Closing the rear of a small servo motor, this part holds the shaft's rear ball bearing and carries the brake. From the end of the aluminium motor housing, the datum, the housing's 36 mm bore runs inward, its outside is 40 mm, and three 2.7 mm radial holes at 90°, 210° and 330° lie 2.5 mm in; the bearing, 8 × 16 × 5 mm, fills the first 5 mm, with a wave spring behind it that is 0.6 mm high when fitted and presses with 25 N. The brake seats 3 mm outside the datum with a pilot of 13.48 mm, 1.5 mm long, and three M2.5 screws on a 29 mm circle at 30°, 150° and 270° that enter 5 mm; it holds 0.45 N m, the belt puts 32 N on the bearing, and 800 are made a year.

Bearing seat, housing spigot and brake pilot must share one axis, so this is a turned part, with its small holes drilled afterwards. The loads are slight, and 6061 expands with the aluminium housing.

A spigot of 35.96 mm enters the housing by 5 mm, and a 40 mm flange, 3 mm thick, stops against its end. The bearing seat is 16.01 mm, so the outer ring can slide under the spring. It is 5.6 mm deep: 5 for the bearing and 0.6 for the spring. Behind it a lip with a 13.5 mm bore backs the spring and centres the brake.

Three blind M2.5 threads enter the spigot from the side, 5 mm deep, and leave about 3.6 mm of metal before the bearing seat. The brake's three threads go right through, 60° away from them, so the two sets never meet.

CAD program (build123d, mm):

```python
"""End shield 100 W. z = 0 is the motor's mounting face at its front; the brief's datum, the housing's rear end, lies at z = -49, and inward is +z."""

import math
from dataclasses import dataclass
from build123d import *

SLIP = 0.04  # play of a pilot, taken off the spigot
SLIDING = 0.01  # H6 seat of an outer ring, and g5 in a crossed roller bearing
DOWEL_PLAY = 0.02  # E7, from a stock reamer, in the pieces that slide onto a pair of pressed dowels
PITCH = {2.5: 0.45, 3: 0.5, 4: 0.7, 5: 0.8, 6: 1, 8: 1.25, 10: 1.5, 12: 1.75}
TAP_LEAD = 2  # pitches of thread beyond a screw's tip
BEARINGS = {"6808": (40, 52, 7), "6807": (35, 47, 7), "6806": (30, 42, 7), "6805": (25, 37, 7), "6804": (20, 32, 7), "6803": (17, 26, 5),
            "6202": (15, 35, 11), "6201": (12, 32, 10), "698": (8, 19, 6), "6902": (15, 28, 7), "6901": (12, 24, 6), "688": (8, 16, 5)}


@dataclass(frozen=True)
class PulleySeat:
    """A key drives the pulley, and a screw in the shaft's end clamps its hub against the front bearing."""

    key: tuple  # DIN 6885 A: width and height, length, depth in the shaft, depth in the hub
    screw: tuple  # thread, length
    washer: tuple  # bore, outside, thickness
    hub: float

    @property
    def recess(self):
        return self.screw[0] + self.washer[2]

    @property
    def thread_depth(self):
        return self.screw[1] - self.washer[2] - DRAW + TAP_LEAD * PITCH[self.screw[0]]


@dataclass(frozen=True)
class PowerSocket:
    plug: str
    amps: float  # a contact
    slot: float  # in the motor's frame
    out: float  # of the frame
    room: tuple  # for the plug: width, depth


@dataclass(frozen=True)
class Motor:
    """z = 0 is the mounting face, and the shaft points to +z."""

    name: str
    frame: float
    stator: float
    rotor: tuple  # outside, bore
    stack: float  # stator length with its end turns
    bearings: tuple  # front, rear
    seat: PulleySeat
    socket: PowerSocket
    pilot: float
    bolts: tuple  # thread, bolt circle
    brake: float  # length
    torque: float  # N m, rated
    holding: float  # N m, brake
    amps: float
    grams: tuple  # stator, rotor, brake
    teeth: tuple  # motor pulley, input shaft
    pitch: int  # of the GT3 belt
    belt: tuple  # length, width
    offset: float  # from the joint's axis
    adapter: float  # radius of the adapter round the joint's axis
    channel: float  # width of the belt channel
    feet: tuple  # thread, x and y of the adapter's screws
    dowel: float
    bridge: tuple  # the arc that parts the adapter's bridge from the motor plate: x, radius
    clamps: tuple  # x and y of the motor plate's two screws

    @property
    def wall(self):
        return BEARINGS[self.bearings[0]][2] + FRONT_LIP

    @property
    def shield(self):
        return BEARINGS[self.bearings[1]][2] + SHIELD_FLANGE

    @property
    def stator_end(self):
        return -self.wall - COIL_GAP - self.stack

    @property
    def shield_end(self):
        return self.stator_end - COIL_GAP - self.shield

    @property
    def frame_end(self):
        return self.shield_end + SHIELD_FLANGE

    @property
    def radial_z(self):
        return self.frame_end + BEARINGS[self.bearings[1]][2] / 2

    @property
    def journal(self):
        return BEARINGS[self.bearings[0]][0]

    @property
    def shaft_end(self):
        return self.journal - 1

    @property
    def pulley_end(self):
        return self.lift - 1

    @property
    def washer_z(self):
        return self.pulley_end - self.seat.recess

    @property
    def brake_circle(self):
        return self.frame - 11

    @property
    def brake_pilot(self):
        return BEARINGS[self.bearings[1]][1] - 2 * BEARING_SHOULDER

    @property
    def dowel_slip(self):
        return self.dowel + DOWEL_PLAY

    @property
    def belt_room(self):
        return self.belt[1] + 4

    @property
    def adapter_height(self):
        return self.belt_room + ROOF

    @property
    def lift(self):
        """From the mounting face to the joint plate."""
        return self.belt_room + MOTOR_PLATE

    def tip_radius(self, wheel):
        return self.teeth[wheel] * self.pitch / (2 * math.pi) - TEETH[self.pitch][0]


SHIELD_FLANGE = 3
FRONT_LIP = 2  # of the frame, before its bearing
DRAW = 0.5  # the shaft's tip and journal end so far short, so that the screw clamps the pulley
COIL_GAP = 2
ROOF = 8.5  # of the motor adapter
MOTOR_PLATE = 9
BEARING_SHOULDER = 1.25
WAVE_SPRING = (1.4, 0.6)  # behind a motor's rear bearing: free and fitted height
MICRO_FIT = PowerSocket("Micro-Fit 2x2", amps=5, slot=10, out=5.5, room=(7.2, 6.2))
RADIAL_ANGLES = (90, 210, 330)
BRAKE_ANGLE = 30
TEETH = {5: (0.57, 3.3, 1.95, 0.5, 1.9), 3: (0.38, 2, 1.15, 0.25, 1.2)}  # 5MGT and 3MGT: pitch line over the tips, groove width and depth, tip radius, belt back
SEAT_7 = PulleySeat(key=(2, 10, 1.2, 1), screw=(3, 8), washer=(3.2, 9, 1), hub=13)
MOTOR_100 = Motor(name="100 W", frame=40, stator=36, rotor=(19, 10.5), stack=32, bearings=("698", "688"), seat=SEAT_7, socket=MICRO_FIT, pilot=18, bolts=(3, 27), brake=16, torque=0.32, holding=0.45, amps=0.9, grams=(145, 45, 95),
                  teeth=(20, 28), pitch=3, belt=(144, 6), offset=35.8, adapter=32, channel=36, feet=(3, 9, 22), dowel=3, bridge=(18.5, 52), clamps=(21, 22))
ON_FLOOR = (Align.CENTER, Align.CENTER, Align.MIN)


def polar(radius, angle):
    return radius * math.cos(math.radians(angle)), radius * math.sin(math.radians(angle))


def spots(bolts):
    _, circle, count, first = bolts
    return [polar(circle / 2, first + k * 360 / count) for k in range(count)]


def chamfered(corners):
    """Points (radius, z) of a turned outline; a corner's third number is its chamfer."""
    points = []
    for k, (r, z, *size) in enumerate(corners):
        for other in (corners[k - 1], corners[(k + 1) % len(corners)]) if size else [None]:
            share = size[0] / math.dist((r, z), other[:2]) if size else 0
            points.append((r + share * (other[0] - r), z + share * (other[1] - z)) if size else (r, z))
    return points


def half_section(corners):
    with BuildSketch(Plane.XZ) as sketch:
        with BuildLine():
            Polyline(chamfered(corners), close=True)
        make_face()
    return sketch.sketch


def holes(points, diameter, start, end, plane=Plane.XY, mode=Mode.SUBTRACT):
    """Holes along the plane's z."""
    with Locations(plane.offset(min(start, end))), Locations(*points):
        Cylinder(diameter / 2, abs(end - start), align=ON_FLOOR, mode=mode)


def pilot_depth(thread, depth):
    return depth + 3 * PITCH[thread]


def blind_threads(points, thread, depth, plane):
    """Tapped holes that go down from the plane."""
    holes(points, thread, 0, -depth, plane)
    holes(points, thread - PITCH[thread], 0, -pilot_depth(thread, depth), plane)


def radial(angle, radius, z):
    """A plane that looks outward from a round piece."""
    return Plane((*polar(radius, angle), z), x_dir=(*polar(1, angle + 90), 0), z_dir=(*polar(1, angle), 0))


def bearing_bore(number):
    _, outside, width = BEARINGS[number]
    return outside + SLIDING, width


def radial_screw_planes(motor, diameter=None):
    return [radial(angle, (diameter or motor.frame) / 2, motor.radial_z) for angle in RADIAL_ANGLES]


def end_shield_section(motor):
    seat, _ = bearing_bore(motor.bearings[1])
    spigot, front = (motor.stator - SLIP) / 2, motor.shield_end + motor.shield
    return [(seat / 2, front, 0.3), (spigot, front, 0.3), (spigot, motor.frame_end), (motor.frame / 2, motor.frame_end, 0.3), (motor.frame / 2, motor.shield_end, 0.3),
            (motor.brake_pilot / 2, motor.shield_end, 0.3), (motor.brake_pilot / 2, motor.frame_end - WAVE_SPRING[1]), (seat / 2, motor.frame_end - WAVE_SPRING[1])]


def brake_bolts(motor):
    return spots((2.5, motor.brake_circle, 3, BRAKE_ANGLE))


RADIAL_THREAD = 5
motor = MOTOR_100

with BuildPart() as shield:
    revolve(half_section(end_shield_section(motor)), Axis.Z)
    holes(brake_bolts(motor), 2.5, motor.shield_end, motor.shield_end + motor.shield)
    for plane in radial_screw_planes(motor, motor.stator):
        blind_threads([(0, 0)], 2.5, RADIAL_THREAD, plane)

result = shield.part
```
